- Carries the pad that the driver of a stand-on tractor leans back on.
- Heights from the ground; the datum plane is the rear face of the hitch bracket's web, which the post stands against.
- It stands on a hitch ear at 246 mm. A plate from 330 to 340 mm surrounds it with a hole 60.8 mm square, centred 30 mm behind the datum plane.
- The web has holes for M10 bolts at 268 and 305 mm.
- The pad's stub, a 50 mm square tube, slides in from above and is held by one M10 bolt. The pad must sit at 1124 mm, or 90 mm higher for tall drivers; in the low position the stub's hole is at 850 mm.
- Each bolt comes with a 16 mm distance sleeve.
- Load: 800 N backward on the pad.
- 30 a year.

The worst load is 800 N at the upper pad height, 1214 mm, tipping the post over the surrounding plate: 800 × (1214 − 335) = 703 Nm. A 60 × 60 × 4 mm tube of S355 takes that at about 48 MPa. It fits the square hole with 0.8 mm of play, and its 52 mm inside accepts the 50 mm stub.

The tube is sawn to 759 mm, from 246 to 1005 mm, then drilled and powder coated.

Holes lie at 268 and 305 mm for the bracket, and at 850 and 940 mm for the two pad heights. In the front wall they are 11 mm. In the rear wall they are 16.5 mm, so that the sleeve passes through and bears on the inside of the front wall, or of the stub's front wall at the upper holes. The bolt then clamps solid metal and does not squeeze the tube flat. The highest bending lies at the plate, between the holes.

The part in CadQuery (millimetres):

```python
"""Lean post. x points forward and z up from the ground; the tube's axis is x = 0, 30 mm behind the datum plane."""

import cadquery as cq

FRAME_TOP = 310
TUBE, TUBE_WALL, TUBE_R = 40, 3, 5
DECK = 4
LEVER_THICK = 12  # of the trailer's steering lever; the hitch lies level with its middle
UNDERSIDE = FRAME_TOP - TUBE
DECK_Z = UNDERSIDE - DECK
SWIVEL_HEIGHT = 40
LEVER_TOP = DECK_Z - SWIVEL_HEIGHT
EAR_THICK = 12
EAR_GAP = 28
HITCH_Z = LEVER_TOP - LEVER_THICK / 2
EAR_OUT = EAR_GAP / 2 + EAR_THICK
POST, POST_WALL, POST_R, POST_TOP, POST_BOLTS, POST_HOLES = 60, 4, 7, 1005, (268, 305), (850, 940)
POST_SLEEVE = 16  # the bolts draw on sleeves, so that they do not crush the tubes
CLEARANCE = {3: 3.4, 4: 4.5, 5: 5.5, 6: 6.6, 8: 9, 10: 11, 12: 13}


def tube_section(width, height, wall=TUBE_WALL, radius=TUBE_R):
    inner = cq.Sketch().rect(width - 2 * wall, height - 2 * wall).vertices().fillet(radius - wall).reset()
    return cq.Sketch().rect(width, height).vertices().fillet(radius).reset().face(inner, mode="s")


POST_FOOT = HITCH_Z + EAR_OUT
size = POST
wall = POST_WALL
radius = POST_R
foot = POST_FOOT
top = POST_TOP
holes = POST_BOLTS + POST_HOLES

tube = (
    cq.Workplane("XY", origin=(0, 0, foot))
    .placeSketch(tube_section(size, size, wall, radius))
    .extrude(top - foot)
)
for diameter, side in ((CLEARANCE[10], 1), (POST_SLEEVE + 0.5, -1)):
    tube = tube.cut(
        cq.Workplane("YZ")
        .pushPoints([(0, z) for z in holes])
        .circle(diameter / 2)
        .extrude(side * size)
    )

result = tube
```
